One of two crossed jaws of a pneumatic nipper that cuts plastic sprues flush, up to 10 mm thick. Datum: the pivot axis, at mid-thickness.
- Both jaws share a 17.1 mm slot and cross at the pivot. The other has a 36 mm hub.
- This one turns on a 10.45 mm journal. The journal's 14 mm head, 2.5 mm high, may not stand out.
- A conical wedge closes the tail. When shut it touches 78.5 mm behind the datum and 7.5 mm off the barrel's axis, at a slope of 11.5°; at 7.5° of opening its slope is 21°.
- 1,320 N sideways on the tail must give 2,744 N at the root of the edge. At 6 bar it is 1,630 N.
- The edges must survive the snap when work parts.
- An opening spring, 7 mm outside, sits 25 mm behind the datum; its end is 11.5 mm off the axis when open.
- 1,500 a year, in grease and plastic dust.

The tail's moment is 1,320 × 78.5 = 103.6 N m. Thrust and pivot friction take about 5 N m, so an edge that starts 35.3 mm ahead gets 2,790 N. It runs on to 61 mm. Opened 7.5° a side, a 10 mm sprue fits 40 mm out.

The back slopes at 25° and is flat, so it lies against the moulding; the bevel makes a 37° edge with it. Behind the edge is a flat land in the same plane, which meets its partner and takes the snap. A round gullet of 4 mm radius separates land and hub.

At the hub the jaw gives up half its thickness. The lap's walls have round feet of 2.5 mm radius, for strength and to let the grinding wheel run out.

The tail ends in a 25 mm crown that spreads the wedge's pressure at both slopes. The spring has a close seat and a wider pocket to bend in.

It is forged in O1, which forms the hollow over the edge, then milled, hardened and ground.

CAD program (CadQuery, mm):

```python
"""Upper jaw 56."""

import math
import cadquery as cq

FIT = 0.05  # off a shaft that turns or is pinched
EDGE_BREAK = 0.3
LAP_PLAY, HEAD_FLOAT, HEAD_PLAY = 0.03, 0.03, 0.2  # ground faces keep the edges in line within 0.03
CONE_ANGLE = 11.5
TAIL_ANGLE, TAIL_NOSE_R, CROWN_SPARE = 8.5, 1, 3
POCKET_PLAY, POCKET_POINT, POCKET_LEAD, SEAT_L = 1, 140, 0.2, 1.7  # the jaw spring bends clear of its pockets
SEAT_PLAY = 0.3  # the lower jaw grips its end coil and the upper one centres it
HOLLOW_R, BEVEL_START, FORGE_DRAFT = 2, 2.5, 7

thick, wide, hub, shank, opening, tip, tip_w, taper_x, crank, crank_angle = 17, 35, 36, 13, 7.5, 61, 10.5, 44, 33, 25
step = ((24, 4.2), (44, 7.5), (61, 5.8))
lap_half, lap_angle, gullet_r, gullet_depth = 19, 20, 4, 1
lap_r, lap_sink = 2.5, 0.75
bevel_w, bevel_angle, cove, rim_lean = 3, 37, ((8.2, 4.4), (11.4, 10.2)), 12
touch_x, tail_r, tail_gap, crown_r = 78.5, 6, 1.5, 25
bush_d, bush_head, bush_head_h = 10.5, 14, 2.5
spring_x, spring_reach = 25, 11.5
spring_outer = 7
mouth_angle = 21


def sin(angle):
    return math.sin(math.radians(angle))


def cos(angle):
    return math.cos(math.radians(angle))


def tan(angle):
    return math.tan(math.radians(angle))


def point_depth(d, angle):
    return d / 2 / tan(angle / 2)


half = wide / 2
# The centre of the tail's crown, with the jaws shut
crown_x, crown_y = touch_x - crown_r * sin(CONE_ANGLE), tail_gap + tail_r - crown_r * cos(CONE_ANGLE)
crown_end = mouth_angle + opening + CROWN_SPARE
pocket_d = spring_outer + POCKET_PLAY
# The centre of the gullet, which runs into the hub without a corner; the land begins at its rim
gullet_y = gullet_r - gullet_depth
gullet_x = math.sqrt((hub / 2 + gullet_r) ** 2 - gullet_y ** 2)
land_x = gullet_x + math.sqrt(gullet_r ** 2 - gullet_y ** 2)
# The middle of the reliefs along the lap's straight walls
relief_band = lap_half - lap_r

# The flat, sloping back that lies against the work: X along the edge to the pivot, Z into the jaw
jaw_back = cq.Plane(
    origin=(-crank, 0, -thick / 2),
    xDir=(cos(crank_angle), 0, -sin(crank_angle)),
    normal=(sin(crank_angle), 0, cos(crank_angle)),
)


def jaw_section(distance):
    """Square to the edge, so far from its root: X is the jaw's y, Y the height over the back."""
    return cq.Plane(origin=jaw_back.origin - jaw_back.xDir * distance, xDir=(0, 1, 0), normal=jaw_back.xDir)


def jaw_plan():
    """Head, hub and the square shank of the tail, seen along the pivot."""
    scale = hub / 2 / (hub / 2 + gullet_r)
    on_hub = (-gullet_x * scale, gullet_y * scale)
    head = (
        cq.Workplane("XY")
        .moveTo(-tip, -tip_w)
        .lineTo(-tip, 0)
        .lineTo(-land_x, 0)
        .threePointArc((-gullet_x, -gullet_depth), on_hub)
        .lineTo(0, 0)
        .lineTo(0, -half)
        .lineTo(-taper_x, -half)
        .tangentArcPoint((-tip, -tip_w), relative=False)
        .close()
        .extrude(thick / 2, both=True)
    )
    return (
        head
        .union(cq.Workplane("XY").circle(hub / 2).extrude(thick / 2, both=True))
        .union(cq.Workplane("XY").box(shank, half - tail_gap, thick).translate((shank / 2, (half + tail_gap) / 2, 0)))
        .intersect(cq.Workplane("XY").box(2 * tip, wide, thick))
    )


def jaw_lap():
    """Where the jaw gives half its thickness to the other, out to the middle of the reliefs.

    Each wall of the lap has a round foot, sunk so that it clears the other hub and lets the wheel run out
    """
    lap = cq.Workplane("XY", origin=(0, 0, LAP_PLAY / 2)).rect(2 * relief_band, 2 * wide).extrude(-thick)
    reliefs = (
        cq.Workplane("XZ")
        .pushPoints([(way * relief_band, lap_sink - (thick - LAP_PLAY) / 2) for way in (1, -1)])
        .slot2D(thick, 2 * lap_r, 90)
        .extrude(wide, both=True)
    )
    return lap.union(reliefs).rotate((0, 0, 0), (0, 0, 1), lap_angle)


def tail_point(angle):
    """Where the end of a tail slopes by that angle, as (x, radius): on the crown, and past its end on the nose."""
    on_crown, inner = min(angle, crown_end), crown_r - TAIL_NOSE_R
    return (crown_x + inner * sin(on_crown) + TAIL_NOSE_R * sin(angle),
            crown_y - tail_gap + inner * cos(on_crown) + TAIL_NOSE_R * cos(angle))


def jaw_tail():
    """A cone that ends in the long crown on which the piston bears, with 1.8 to 2.7 GPa at 6 bar"""
    start, knuckle, end = (tail_point(angle) for angle in (TAIL_ANGLE, crown_end, 90))
    return (
        cq.Workplane("XY", origin=(0, tail_gap, 0))
        .moveTo(0, 0)
        .lineTo(0, start[1] + start[0] * tan(TAIL_ANGLE))
        .lineTo(*start)
        .threePointArc(tail_point((TAIL_ANGLE + crown_end) / 2), knuckle)
        .threePointArc(tail_point((crown_end + 90) / 2), end)
        .lineTo(end[0], 0)
        .close()
        .revolve(360, (0, 0), (1, 0))
    )


def jaw_hollow(reach=2.0):
    """The forged hollow over the edge; it runs on by reach past the inner face."""
    floor, (belly, rim) = bevel_w * tan(bevel_angle), cove
    top = (rim[0] + wide * tan(rim_lean), rim[1] + wide)
    return (
        cq.Workplane(jaw_section(0))
        .moveTo(-rim[0], rim[1])
        .lineTo(-top[0], top[1])
        .lineTo(reach, top[1])
        .lineTo(reach, floor)
        .lineTo(-bevel_w, floor)
        .threePointArc((-belly[0], belly[1]), (-rim[0], rim[1]))
        .close()
        .extrude(-tip)
        .faces(cq.selectors.DirectionMinMaxSelector(jaw_back.xDir))
        .edges()
        .filter(lambda e: e.Center().y < 0)
        .sort(lambda e: e.Center().dot(jaw_back.zDir))[:3]
        .fillet(HOLLOW_R)
    )


def jaw_step():
    """What a stepped jaw loses on top: a shoulder, a forged ledge, and the slope to the tip."""
    root, knee, end = [(-x, z) for x, z in step]
    return (
        cq.Workplane("XZ")
        .polyline([
            (root[0] + (thick - root[1]) * tan(FORGE_DRAFT), thick),
            root, knee, end,
            (-2 * tip, end[1]),
            (-2 * tip, thick),
        ])
        .close()
        .extrude(wide, both=True)
        .edges("<Z")
        .fillet(1)
    )


def spring_pocket():
    """A seat for the end coil, room to bend, and a lead-in; square to the spring when the jaws stand open."""
    seat_d = spring_outer + SEAT_PLAY
    # How far over the pocket's floor its lead-in begins, just under the lowest point of its rim
    mouth = spring_reach - tail_gap / cos(opening) - (spring_x + pocket_d / 2) * tan(opening) - POCKET_LEAD
    return (
        cq.Workplane(cq.Plane(origin=(spring_x, spring_reach, 0), xDir=(1, 0, 0), normal=(0, 0, -1)))
        .polyline([
            (0, 0),
            (seat_d / 2, 0),
            (seat_d / 2, SEAT_L - point_depth(pocket_d - seat_d, POCKET_POINT)),
            (pocket_d / 2, SEAT_L),
            (pocket_d / 2, mouth),
            (pocket_d / 2 + 2 * tan(30), mouth + 2),
            (0, mouth + 2),
        ])
        .close()
        .revolve(360, (0, 0), (0, 1))
        .rotate((0, 0, 0), (0, 0, 1), -opening)
    )


jaw = (
    jaw_tail()
    .intersect(cq.Workplane("XY").box(4 * touch_x, half - tail_gap, thick).translate((0, (half + tail_gap) / 2, 0)))
    .union(jaw_plan())
    .cut(jaw_lap())
)

# Sloping back, stepped top, hollow and the bevel of the edge
slope = tan(bevel_angle)
bevel = (
    cq.Workplane(jaw_section(BEVEL_START))
    .polyline([(1, -slope), (-(bevel_w + 1), (bevel_w + 1) * slope), (1, (bevel_w + 1) * slope)])
    .close()
    .extrude(-tip)
)
jaw = (
    jaw
    .cut(cq.Workplane(jaw_back).rect(4 * tip, 2 * wide).extrude(-tip))
    .cut(jaw_step())
    .cut(jaw_hollow())
    .cut(bevel)
)

# The bush runs in the upper jaw
jaw = (
    jaw
    .copyWorkplane(cq.Workplane("XY", origin=(0, 0, thick / 2)))
    .cboreHole(bush_d, bush_head + HEAD_PLAY, bush_head_h + FIT + HEAD_FLOAT)
)
jaw = (
    jaw
    .edges("%CIRCLE")
    .filter(lambda e: abs(e.radius() - bush_d / 2) < 1e-4)
    .edges(">Z")
    .chamfer(EDGE_BREAK)
)

result = jaw.cut(spring_pocket())
```
